The top cover of an upright muffler: it keeps rain out of the recess round the outlet pipe and hides the body's rolled rim.

- Datum: the rim's top face, square to the pipe's axis.
- Rim: 109 mm across. Its side is straight from 3.75 to 6.75 mm below the datum and rounded above that.
- Outlet pipe: 50 mm outside diameter, running up to 172 mm.
- A collar round the pipe, 53.4 mm across, stands 2 mm above the datum.
- A 4 mm hole in the recess's floor, 37 mm from the pipe's axis, vents and drains the recess into the body.
- Room: 125 mm across; the pipe must stay clear above 100 mm for a clamp.
- The pipe may be pushed sideways with 200 N at its top.
- Rain outside, hot exhaust parts inside; bright without paint.
- 3,000 a year.

Rain has to run off and the cover has to close at both edges, so I make a stepped cone that is welded round the rim and round the pipe. It is 2 mm stainless 430, drawn in four steps with one anneal, pierced for the pipe and polished after welding.

The skirt's bore is 109.4 mm, 0.2 mm clear a side. It reaches 6 mm below the datum and so laps the rim's straight side by 2.25 mm. The shoulder stays clear of the rim, so a fixture sets the height for welding.

Above the skirt the cone steps to 85 mm and then to a 59 mm neck that turns in to a 50.4 mm hole. No wall narrows toward the open rim, so the piece comes off its punch. Outside corners are rounded by 4 to 10 mm. The total height is 48 mm.

The model, in FreeCAD:

```python
"""Outlet cone; its heights count up from the skirt's open edge, 6 mm below the datum."""

import math

import FreeCAD as App
import Part
from FreeCAD import Vector

T = 1.5  # the usual sheet and tube wall
SLIP = 0.2  # a side, where one round piece slides over another
PIPE_R = 25
JACKET_R = 50
SEAM_R = JACKET_R + 3 * T
CONE_T = 2
STEP_R = 42.5
CONE_R = SEAM_R + SLIP + CONE_T
SKIRT_H, SHOULDER_H, STEP_H, NECK_H, CONE_H = 13, 17, 29, 41, 48
SKIRT_ROUND, STEP_ROUND, HOLLOW_ROUND = 7, 10, 4
BEAD_R, BEAD_ROUND = 29.5, 4

corners = [
    Vector(r, 0, z)
    for r, z in (
        (CONE_R, 0), (CONE_R, SKIRT_H), (STEP_R, SHOULDER_H), (STEP_R, STEP_H),
        (BEAD_R, NECK_H), (BEAD_R, CONE_H), (PIPE_R + SLIP, CONE_H),
    )
]
rounds = (SKIRT_ROUND, HOLLOW_ROUND, STEP_ROUND, HOLLOW_ROUND, BEAD_ROUND)


def inward(direction):
    """Unit normal into the wall, for a direction along the outline."""
    return Vector(-direction.z, 0, direction.x).normalize()


def skin(depth):
    """Edges of the rounded outline, moved into the wall by depth."""
    edges = []
    last = corners[0] + inward(corners[1] - corners[0]) * depth
    for before, corner, after, radius in zip(corners, corners[1:], corners[2:], rounds):
        arriving = (corner - before).normalize()
        leaving = (after - corner).normalize()
        half = arriving.getAngle(leaving) / 2
        reach = radius * math.tan(half)
        gap = radius * (1 / math.cos(half) - 1)  # from the sharp corner to the arc
        start = corner - arriving * reach + inward(arriving) * depth
        middle = (
            corner + (leaving - arriving).normalize() * gap
            + inward(arriving + leaving) * depth
        )
        end = corner + leaving * reach + inward(leaving) * depth
        edges += [Part.makeLine(last, start), Part.Arc(start, middle, end).toShape()]
        last = end
    edges.append(Part.makeLine(last, corners[-1] + inward(corners[-1] - corners[-2]) * depth))
    return edges


open_edge = Part.makeLine(corners[0], corners[0] - Vector(CONE_T, 0, 0))
bore = Part.makeLine(corners[-1], corners[-1] - Vector(0, 0, CONE_T))
outline = Part.Wire(skin(0) + [bore] + skin(CONE_T)[::-1] + [open_edge])

result = Part.makeSolid(Part.Face(outline).revolve(Vector(0, 0, 0), Vector(0, 0, 1), 360))
Part.show(result)
```
